- Carries the nose bearing of a worm and lets a spring push the worm into its wheel, so the mesh has no play.
- Datum: the worm's axis, and the shaft shoulder that the bearing sits against.
- Bearing: 696, 15 mm outside, 5 mm wide; the shaft ends 0.5 mm beyond it. The outer ring must slide in by hand.
- Pocket in an aluminium housing: from 9.5 mm on the wheel's side to 9.15 mm on the other; floor 13 mm below the axis, roof 9.5 mm above; end wall 8 mm beyond the shoulder, with 3.5 mm corner radii.
- Travel: 0.5 mm toward the wheel as it wears, 0.15 mm away.
- Wheel: tip radius 31.1 mm, centre 37.1 mm from the axis and 15 mm behind the shoulder.
- Spring: 4.8 mm across, 30 N, 4 mm beyond the shoulder, 5 mm below the axis.
- Load: 120 N away from the wheel; 270 N of thrust along the shaft, toward the pocket's end wall. Greased.
- 40 a year.

This is a slider that moves by tenths of a millimetre for years, so I want a metal that runs well on aluminium with grease. I mill it from phosphor bronze.

It is 18 mm wide, which gives exactly the 0.5 and 0.15 mm of travel asked for. Above 30 N it backs onto the pocket's wall, which then takes the rest of the 120 N. The height is 22.45 mm in a 22.5 mm pocket, so it slides without rocking. Its two far corners have the pocket's 3.5 mm radius. The near corners stay square and still clear the wheel by about 0.3 mm when fully worn in.

The bearing's seat is 15 H7 and 5 mm deep, with a lead-in. A 10 mm hole goes on through the remaining 3 mm, so the shaft's end runs free and the ring still has a shoulder. The worm's thrust of 270 N passes through it to the end wall; even on the shoulder's outer 1 mm that is only 6 N/mm². At the sides the seat leaves 1.5 mm of wall. The spring presses into a flat-bottomed seat in the flank away from the wheel, 5.5 mm across and 0.6 mm deep. A plain flank is flat only to 4.5 mm beyond the shoulder, so 1.9 mm of the spring's 4.8 mm would hang over the rounded corner and it would press askew. At the spring's far edge the corner has dropped by 0.56 mm, so the 0.6 mm puts a floor under the whole spring; 1.2 mm of wall is left between there and the bearing. I ask the housing's designer to set the spring 0.6 mm further in, to keep its 30 N.

The model, in build123d:

```python
"""Worm shoe."""

from build123d import *

PX = (1, 0, 0)
PY = (0, 1, 0)
PZ = (0, 0, 1)
CUT = Mode.SUBTRACT


def frame(origin, z=PZ, x=PX):
    return Location(Plane(origin, x_dir=x, z_dir=z))


LEAD_IN = 0.5
GEAR_ROOM_H = 22.5
WORM_Z = 13
NOSE_D = 15
NOSE_W = 5
SHOE_HALF = 9
SHOE_T = 8
SHOE_R = 3.5
SPRING_SPOT = [(-4, -5)]  # along the worm and up, from its shoulder and axis
SPRING_SEAT_D = 5.5
SPRING_SEAT_DEPTH = 0.6  # the rounded corner drops 0.56 under the spring's edge


def back(y, spots):
    return [frame((x, y, z), PY) for x, z in spots]


def right(x, spots):
    return [frame((x, y, z), PX, PY) for y, z in spots]


def both(half):
    """A symmetric outline from its right half."""
    return half + [(-corner[0], *corner[1:]) for corner in reversed(half)]


def plate(axis, span, corners, mode=Mode.ADD):
    """Extrudes an outline of corners (u, v) or (u, v, radius) along an axis."""
    plane, way = {"x": (Plane.YZ.offset(span[0]), PX), "y": (Plane.XZ.offset(-span[0]), PY), "z": (Plane.XY.offset(span[0]), PZ)}[axis]
    with BuildSketch(plane) as outline:
        Polygon(*[corner[:2] for corner in corners], align=None)
        for u, v, radius in [corner for corner in corners if len(corner) == 3 and corner[2]]:
            fillet(outline.vertices().sort_by_distance((u, v, 0))[0], radius)
    extrude(outline.sketch, span[1] - span[0], dir=way, mode=mode)


def drilled(seats, diameter, depth):
    with Locations(*seats):
        Cylinder(diameter / 2, depth, align=(Align.CENTER, Align.CENTER, Align.MAX), mode=CUT)


def bored(seats, diameter, depth):
    """An H7 hole with its lead-in."""
    drilled(seats, diameter, depth)
    with Locations(*seats):
        Cone(diameter / 2, diameter / 2 + LEAD_IN, LEAD_IN, align=(Align.CENTER, Align.CENTER, Align.MAX), mode=CUT)


CENTRE = [(0, 0)]

with BuildPart() as part:
    plate("z", (-WORM_Z, GEAR_ROOM_H - 0.05 - WORM_Z), both([(SHOE_HALF, -SHOE_T, SHOE_R), (SHOE_HALF, 0)]))
    bored(back(0, CENTRE), NOSE_D, NOSE_W)  # bearing 696; its outer ring slides in
    drilled(back(0, CENTRE), 10, SHOE_T)
    drilled(right(SHOE_HALF, SPRING_SPOT), SPRING_SEAT_D, SPRING_SEAT_DEPTH)  # flat-bottomed, for the spring

result = part.part
```
